- A row of teeth for one side of a toy monster's lower jaw.
- The jaw is folded card. Its cheek slopes up at 35 degrees from the floor and has a straight edge 85 mm long.
- Datum: the back end of that edge, with distances along it toward the snout.
- The cheek narrows from 25 mm wide at the back to about 3 mm at the front.
- The row is fixed to the cheek's inner face and starts 1 mm inside its edge.
- The teeth must stand square to the jaw's floor. A tongue slides on the floor between this row and its opposite, so they must not lean inward.
- The jaw shuts by light suction and falls open by its own weight, so the row must be light.
- 2,000 a year.

The cheek already slopes at 35 degrees, so a fold of 55 degrees brings the teeth upright. One strip of 0.5 mm card makes both the row and its glue flange.

The strip runs from 6 to 78 mm along the edge and stops before the cheek becomes too narrow to glue to. The flange follows the cheek, from 6 mm wide at the back to 2.5 mm at the front, measured from the fold line.

There are nine teeth. The back four are 10 mm high, and the rest fall to 6 mm toward the snout. The valleys between them stay 2 to 4 mm above the fold line, so the crease runs through unbroken card and the row bends as one piece. The strip is cut by laser and folded.

CAD program (build123d, mm):

```python
"""Near lower teeth."""

from math import acos, dist, radians, tan
from build123d import *

CARD = 0.5
TAB_FOLD, TAB_OVERRUN, FOLD_OVERRUN = 20, 1, 4  # a crease runs out past its ends; less so on a short tab
LOWER_TEETH = [
    (6, -6), (78, -2.5), (78, 1.5), (75, 6), (72, 2), (68, 6.5), (64, 2), (59, 7), (56, 3), (52, 7.5), (49, 3), (45, 8.5),
    (42, 4), (38, 10), (34, 4), (30, 10), (26, 4), (22, 10), (18, 4), (12, 10), (6, 2),
]
LOWER_TEETH_FOLD = ((6, 0), (78, 0), 55, CARD)
LOWER_TEETH_CARD = LOWER_TEETH, [], [LOWER_TEETH_FOLD]


def outline(corners):
    """The face inside a list of corners, rounded where a corner has a radius."""
    points = [Vector(corner[:2]) for corner in corners]
    with BuildSketch(mode=Mode.PRIVATE) as sketch:
        with BuildLine():
            ends = []
            for k, (corner, point) in enumerate(zip(corners, points)):
                back, on = ((points[n % len(points)] - point).normalized() for n in (k - 1, k + 1))
                radius, half = sum(corner[2:]), acos(back.dot(on)) / 2
                ends.append((point + back * radius / tan(half), point + on * radius / tan(half)))
                if radius:
                    TangentArc(*ends[-1], tangent=-back)
            for (_, start), (end, _) in zip(ends, ends[1:] + ends[:1]):
                Line(start, end)
        make_face()
    return sketch.face()


def fold_frame(a, b, angle, radius, thickness):
    """A fold's line, the width of card that bends, and its axis beside that line."""
    line = Plane((*a, 0), x_dir=Vector(b) - Vector(a), z_dir=(0, 0, 1)).location
    width = radians(abs(angle)) * (radius + thickness / 2)
    return line, width, line * Pos(0, -width / 2, thickness + radius if angle > 0 else -radius)


def flap(a, b, angle, radius, thickness=CARD):
    """The move that takes a flap from the flat to where it lies when folded."""
    line, width, axis = fold_frame(a, b, angle, radius, thickness)
    return axis * Rot(angle, 0, 0) * axis.inverse() * line * Pos(0, -width, 0) * line.inverse()


def folded(sheet, a, b, angle, radius, thickness=CARD):
    """The three parts of a card after one more fold: what stays, the bend and the flap."""
    line, width, axis = fold_frame(a, b, angle, radius, thickness)
    overrun = TAB_OVERRUN if dist(a, b) < TAB_FOLD else FOLD_OVERRUN
    zone = Solid.make_box(dist(a, b) + 2 * overrun, width, 3 * CARD, Plane(line * Pos(-overrun, -width / 2, -CARD)))
    stays, moves = sorted(sheet.cut(zone).solids(), key=lambda part: part.distance_to((line * Pos(dist(a, b) / 2, -width, 0)).position))
    root = stays.faces().filter_by(Plane(line * Pos(0, -width / 2, 0) * Rot(90, 0, 0))).sort_by_distance((line * Pos(dist(a, b) / 2, 0, 0)).position)[0]
    bend = Solid.revolve(root, abs(angle), Axis(axis.position, Plane(axis).x_dir * angle))
    return stays, bend, moves.moved(flap(a, b, angle, radius, thickness))


def card(corners, holes, folds, thickness=CARD):
    with BuildPart() as piece:
        with BuildSketch():
            add(outline(corners))
            for x, y, d in holes:
                with Locations((x, y)):
                    Circle(d / 2, mode=Mode.SUBTRACT)
        extrude(amount=thickness, dir=(0, 0, 1))
        for fold in folds:
            stays, bend, moved = folded(piece.part, *fold)
            add(stays, mode=Mode.REPLACE)
            add([bend, moved])
    return piece.part


def make_far_lower_teeth():
    return card(*LOWER_TEETH_CARD)


result = mirror(make_far_lower_teeth(), Plane.XZ)
```
